We need the shaft on which the head of a tilting rotary table swings through 90 degrees. Measure from the outside of the tall cheek. The shaft passes through 12 mm reamed holes in that cheek (0 to 15 mm), in two lugs of the head (15 to 32 and 98 to 115 mm) and in a low ear (115.2 to 127.3 mm). The head turns on it; the cradle holds it still. An M5 grub screw comes down through the ear at 121 mm.

Work, cutter and tilt clamp together put up to about 1.6 kN across it. Chips and coolant reach the ends, which should not stand out of the castings. It must push out again for service. Quantity: 3,000 a year.

The holes fix the nominal diameter, so the choices left are fit, length, retention and material. I take C45 bar, ground to 11.97 mm. That leaves 0.03 mm of running play in a hole made with a stock reamer. Even if the thinnest section, 9.97 mm across at the grub screw's groove, took the whole 1.6 kN, shear would be 1600 / 78 mm² = 21 MPa, so the steel needs no hardening for strength.

The length is 127 mm, flush with the cheek and just inside the ear. A groove 5.2 mm wide and 1 mm deep, centred at 121 mm, takes the grub screw. The screw then stops the shaft from sliding, and any burr it raises lies below the ground surface, so the shaft still pushes out. Both ends have 1 mm chamfers to lead it through four holes in line. Blackening gives light rust protection without building up the fit.

The model, in CadQuery:

```python
"""Hinge shaft."""

import cadquery as cq

PLAY = 0.03
CHAMFER = 0.5
LEAD_IN = 1
GRUB_GROOVE_W = 5.2
GRUB_SEAT = 1
HINGE_D = 12
CHEEK_T = 15
EAR_T = 12
BODY_HALF = 50
CHEEK_Y = -BODY_HALF - CHEEK_T
EAR_GRUB_Y, HINGE_L = BODY_HALF + EAR_T / 2, CHEEK_T + 2 * BODY_HALF + EAR_T
HINGE_GROOVE_AT = EAR_GRUB_Y - CHEEK_Y

d = HINGE_D - PLAY
r = d / 2
z0, z1 = HINGE_GROOVE_AT - GRUB_GROOVE_W / 2, HINGE_GROOVE_AT + GRUB_GROOVE_W / 2

shaft = (
    cq.Workplane("XZ")
    .polyline([
        (0, 0),
        (r - LEAD_IN, 0),
        (r, LEAD_IN),
        (r, z0 - CHAMFER),
        (r - CHAMFER, z0),
        (r - GRUB_SEAT, z0),
        (r - GRUB_SEAT, z1),
        (r - CHAMFER, z1),
        (r, z1 + CHAMFER),
        (r, HINGE_L - LEAD_IN),
        (r - LEAD_IN, HINGE_L),
        (0, HINGE_L),
    ])
    .close()
    .revolve(360, (0, 0, 0), (0, 1, 0))
)

result = shaft
```
